The deck of a slope mower hangs on cranks, and each crank swings on a pin that you are to design. Measure from the inboard face of the chassis rail, positive inboard.

- The rail is a tube 30 mm deep, with a 20 mm hole through both of its 2 mm walls. Against its far side, at -30, lies a 4 mm side wall with a 13.5 mm hole. Rail and wall are powder coated after welding; these sizes are of the bare steel.
- An M12 x 25 screw comes through that hole from outside. A track runs close by, so nothing else may project there.
- The crank's hub has a plain bush, 16 mm bore and 30 mm long, which sits from 28 to 58. It must turn freely without wandering along the pin, and come off for service.

Worst load: 2 kN across the pin, in the middle of the bush. Wet and muddy. 1,600 a year.

The pin sticks out of the rail like a peg, so bending rules. With 2 kN at 43 mm, the 19.9 mm body sees 86 N m at the rail's face. Allowing for the screw's core hole, that is about 119 MPa. The journal sees about 76 MPa at its root. C45 bears both with plenty in hand.

The body passes through both walls of the rail, and the screw draws its end hard against the side wall. It has only 0.1 mm to spare in the 20 mm holes, and a powder coat 0.06 mm thick would take 0.12 mm. So the holes must be plugged while the chassis is coated, right down to the side wall, which keeps the pin's seat bare too. To make sure it seats there, the 28 mm collar stops 0.5 mm short of the rail. The M12 thread is 25 mm deep, more than the 21 mm that the screw reaches.

The collar ends at 27.8 mm and a circlip groove starts at 58.2 mm, so the hub has 0.2 mm at each end. Nearly everything is round and on one axis: turned from a slug, then zinc plated. But a pin that is round all over leaves a spanner nothing to hold, and can turn with the screw instead of being drawn tight. So the collar has two flats beside the rail, 24 mm across and 12 mm long, milled before plating. A 24 mm spanner holds the pin by them while the screw is tightened or undone.

The model, in build123d:

```python
"""Crank pin."""

from build123d import *

WALL_Y = 452
TUBE = 30
RAIL_IN = WALL_Y - TUBE
FLOAT, PLAY = 0.2, 0.5  # end play at each face: of turned pieces, and of folded or welded ones
CRANK_Y, CRANK_T = 372, 8  # its outer face
CRANK_HUB_L = 30
JOURNAL_D = 16
PIN_BODY = 20
PIN_COLLAR = 28
FLATS_AF, FLATS_L = 24, 12  # on the collar, beside the rail
CLIP_GROOVE = (15.2, 1.1)  # for a DIN 471 circlip 16 x 1


def outline(corners):
    """A face through corners (x, y) or (x, y, radius)."""
    points = [tuple(c[:2]) for c in corners]
    area = sum(a[0] * b[1] - a[1] * b[0] for a, b in zip(points, points[1:] + points[:1]))
    with BuildSketch() as face:
        Polygon(*(points if area > 0 else points[::-1]), align=None)
        for x, y, radius in (c for c in corners if len(c) > 2 and c[2]):
            fillet(face.vertices().sort_by_distance((x, y, 0))[0], radius)
    return face.sketch


def half_section(corners):
    """Corners (radius, z) of a round piece, ready to be revolved."""
    return Plane.XZ * outline(corners)


PIN_COLLAR_L = RAIL_IN - (CRANK_Y - CRANK_T + CRANK_HUB_L) - FLOAT
CLIP_Z = PIN_COLLAR_L + CRANK_HUB_L + 2 * FLOAT

back, body, collar, r = -TUBE, PIN_BODY / 2 - 0.05, PIN_COLLAR / 2, JOURNAL_D / 2 - 0.03
root, wide = CLIP_GROOVE[0] / 2, CLIP_GROOVE[1]
with BuildPart() as pin:
    revolve(half_section([(0, back + 33), (5.1, back + 30), (5.1, back + 25), (6, back + 25), (6, back), (body - 1, back), (body, back + 1), (body, PLAY),
                          (collar - 0.5, PLAY), (collar, PLAY + 0.5), (collar, PIN_COLLAR_L - 0.5), (collar - 0.5, PIN_COLLAR_L), (r, PIN_COLLAR_L),
                          (r, CLIP_Z), (root, CLIP_Z), (root, CLIP_Z + wide), (r, CLIP_Z + wide),
                          (r, CLIP_Z + 3.3), (r - 0.7, CLIP_Z + 4), (0, CLIP_Z + 4)]))
    with Locations(*[(0, s * (FLATS_AF / 2 + 5), 0) for s in (-1, 1)]):  # a spanner holds the pin by two flats while its screw is turned
        Box(PIN_COLLAR, 10, PLAY + FLATS_L, align=(Align.CENTER, Align.CENTER, Align.MIN), mode=Mode.SUBTRACT)

result = pin.part
```
